A live brush guide has to be held in an earthed aluminium end bell at 180 V, and the brush must come out from outside with a screwdriver. Two a motor, 20,000 a year; about 100 °C inside, by estimate.

Distances are from the motor axis, along the brush.

- Brass guide: 7 × 10 mm outside, walls 0.95 mm, from 18.8 to 41.8 mm, long side parallel to the motor axis. A 3 mm cross hole lies at 36.4 mm.
- Brush: its 6.5 × 9.5 × 0.6 mm contact plate rests on the guide's outer end.
- Cap: 1/2-28 UNEF, 5 mm long, pressing the plate down; outer face at 47.4 mm.
- Bell: 17.5 mm bore from 34.5 to 41 mm, then a 20 mm seat. An M3 screw from the front, at 38 mm, must stop rotation.
- Terminal: live 19 × 11 mm plate, pushed over the guide against this part. Keep it 4.5 mm off the bell.
- Room outside: 27 mm wide, up to 48 mm.

This part insulates, carries a thread and stays under a set screw's pressure at about 100 °C. Bakelite does not soften there as many thermoplastics do. It is pressed round the brass guide in a heated mould, with 0.5° of draft.

Tightening the cap pushes the guide inward. Resin fills the guide's cross hole and pegs it against that push. The floor of the cap's bore lies 0.5 mm below the guide's end, so the contact plate bears on brass and not on resin.

A 19.5 mm head stops on the bell's seat and sets the depth. It leaves 3.4 mm of wall round the cap's thread. The shank is 17.42 mm, a slip fit, with a flat 8 mm from its centre for the M3 screw. The flat keeps the carbon square to the commutator, and 3 mm of resin remains between it and the guide.

The whole part is 18 mm long. Its inner end stands 5 mm out of the bell's bore, which holds the live terminal that far from earthed metal.

The part in OpenSCAD (millimetres):

```openscad
// Brush holder. The head sets its depth; the set screw on the flat locks it with the carbon square to the bars.
// z = 0 is the outer face of the brush's contact plate, 42.4 mm from the motor axis; +z points at the commutator, and +y to the motor's front.

$fn = 96;

eps = 0.01;
MOULD_DRAFT = 0.5;
PLAY = 0.08;
HOLDER_R = 47.5;
HOLDER_D = 19.5;
HOLDER_L = 18;
HOLDER_SEAT_R = 41;
SHANK_D = 17.5;
SHANK_FLAT = 8;
COMM_D = 34;
CARBON = [5, 8, 16];
BRUSH_L = 25.6;
BRUSH_PLATE_T = 0.6;
GUIDE_SECTION = [7, 10];
GUIDE_WALL = 0.95;
GUIDE_L = 23;
PEG_D = 3;
PEG_Z = 6;
HOLDER_FLOOR = BRUSH_PLATE_T + 0.5;  // the guide stands proud of the floor, so that the plate bears on brass
CAP_D = 12.7;
BRUSH_R = sqrt(pow(COMM_D, 2) - pow(CARBON[0], 2)) / 2 + BRUSH_L;  // from the axis to the brush's contact plate

mouth = BRUSH_R - HOLDER_R;
shoulder = BRUSH_R - HOLDER_SEAT_R;

// A round from z0 up to z1; with draft it narrows from d at z0.
module rod(d, z0, z1, draft = 0) {
    length = z1 - z0;
    translate([0, 0, z0])
        cylinder(h = length, r1 = d / 2, r2 = d / 2 - length * tan(draft));
}

// The shank's round and its flat both narrow from the shoulder; its foot is sunk into the head.
module shank() {
    z0 = shoulder - eps;
    z1 = mouth + HOLDER_L;
    slope = tan(MOULD_DRAFT);
    difference() {
        rod(SHANK_D - PLAY + 2 * eps * slope, z0, z1, MOULD_DRAFT);
        rotate([90, 0, 90])
            linear_extrude(2 * SHANK_D, center = true)
                polygon([
                    [SHANK_FLAT + (1 + eps) * slope, z0 - 1],
                    [SHANK_D, z0 - 1],
                    [SHANK_D, z1 + 1],
                    [SHANK_FLAT - (z1 + 1 - shoulder) * slope, z1 + 1]
                ]);
    }
}

// The holder's resin fills the guide's cross hole, and pegs the guide against the cap's thrust.
module guide_pocket() {
    difference() {
        translate([-GUIDE_SECTION[0] / 2, -GUIDE_SECTION[1] / 2, BRUSH_PLATE_T])
            cube([GUIDE_SECTION[0], GUIDE_SECTION[1], GUIDE_L]);
        for (side = [-90, 90])
            translate([0, 0, PEG_Z])
                rotate([0, side, 0])
                    translate([0, 0, GUIDE_SECTION[0] / 2 - GUIDE_WALL])
                        cylinder(d = PEG_D, h = GUIDE_WALL + 1);
    }
}

difference() {
    union() {
        rod(HOLDER_D, mouth, shoulder, MOULD_DRAFT);
        shank();
    }
    rod(CAP_D, mouth - eps, HOLDER_FLOOR);
    guide_pocket();
}
```
